- What it does: covers the end of the hand lever that locks a drone's folding arm. It is where the hand pulls, and what the shut lever rests on.
- The lever: a flat aluminium bar, 7 mm thick. Measured from its pivot, it is parallel from 61 to 100 mm and ends at 106 mm with rounded corners. It is 28 mm wide at mid-thickness and 27.4 mm at its faces.
- When shut, it lies on a painted metal sleeve, 56 mm in diameter.
- A safety catch hooks 2 mm over the lever's tip. It needs the finished tip 109 mm from the pivot.
- About 90 N by hand, often gloved and wet, at every packing and unpacking.
- Sun, dust, pesticide.
- We need 160,000 a year.

The grip has to be soft against the painted sleeve and stay on under a 90 N pull, so it is a closed EPDM cap, compression moulded and pushed over the lever's end. EPDM stands sun and water-based sprays.

It holds by squeeze alone. The pocket is 6.5 × 27.2 mm for a bar of 7 × 28 mm, so it stretches in both directions. It starts 64 mm from the pivot, where the bar is already parallel, and so grips over 42 mm.

Walls of about 3.3 mm make the outside 13 × 34 mm, thick enough to cushion the stop and to fill the fingers. The end wall is 3 mm, which puts the tip at the 109 mm that the catch needs. I round the end by only 1.2 mm: of the catch's 2 mm overlap, 0.8 mm then still lies on the flat face.

The part in build123d (millimetres):

```python
"""Lever grip."""

from math import acos, sin, tan
from build123d import *

LEVER_LENGTH = 106
LEVER_T = 7
CUT = Mode.SUBTRACT
X, Y, Z = Vector(1, 0, 0), Vector(0, 1, 0), Vector(0, 0, 1)


def rounded_path(corners, radii, closed=True):
    """Lines through the corners, joined by arcs."""
    ends, edges = [], []
    for k, (corner, radius) in enumerate(zip(corners, radii)):
        if not radius:
            ends.append((corner, None, corner))
            continue
        back, on = (corners[k - 1] - corner).normalized(), (corners[(k + 1) % len(corners)] - corner).normalized()
        half = acos(back.dot(on)) / 2
        ends.append((corner + back * (radius / tan(half)), corner + (back + on).normalized() * (radius / sin(half) - radius), corner + on * (radius / tan(half))))
    for k, (start, middle, stop) in enumerate(ends):
        if (closed or k) and (start - ends[k - 1][2]).length > 1e-6:
            edges.append(Edge.make_line(ends[k - 1][2], start))
        if middle is not None:
            edges.append(Edge.make_three_point_arc(start, middle, stop))
    return Wire(edges)


def sketch(points):
    """A face in the XY plane through corners (x, y) or (x, y, radius)."""
    if sum(a[0] * b[1] - b[0] * a[1] for a, b in zip(points, [*points[1:], points[0]])) < 0:
        points = points[::-1]
    return Face(rounded_path([Vector(*p[:2]) for p in points], [p[2] if len(p) > 2 else 0 for p in points]))


def oblong(width, height, radius=0, x=0, y=0):
    return [(x + i * width / 2, y + j * height / 2, radius) for i, j in ((-1, -1), (1, -1), (1, 1), (-1, 1))]


def prism(points, start, stop, draft=0, along="z", at=Location()):
    """The outline drawn from start to stop, narrowing by the draft. Its corners are (x, y) along z, (x, z) along y and (y, z) along x."""
    first, second, axis = {"z": (X, Y, Z), "y": (X, Z, Y), "x": (Y, Z, X)}[along]
    plane = Plane(axis * start, x_dir=first, z_dir=axis * (stop - start))
    face, rise = sketch([(p[0], p[1] * round(plane.y_dir.dot(second)), *p[2:]) for p in points]), Z * abs(stop - start)
    return at * plane.location * (Solid.extrude_taper(face, rise, draft) if draft else Solid.extrude(face, rise))


def pad(*sizes, mode=Mode.ADD, **how):
    add(prism(*sizes, **how), mode=mode)


def pocket(*sizes, **how):
    add(prism(*sizes, **how), mode=CUT)


with BuildPart() as part:
    pad(oblong(LEVER_T + 6, 34, 4), 64, LEVER_LENGTH + 3, along="x")
    fillet(part.edges().group_by(Axis.X)[-1], 1.2)
    pocket(oblong(LEVER_T - 0.5, 27.2, 0.5), 64, LEVER_LENGTH, along="x")

result = part.part
```
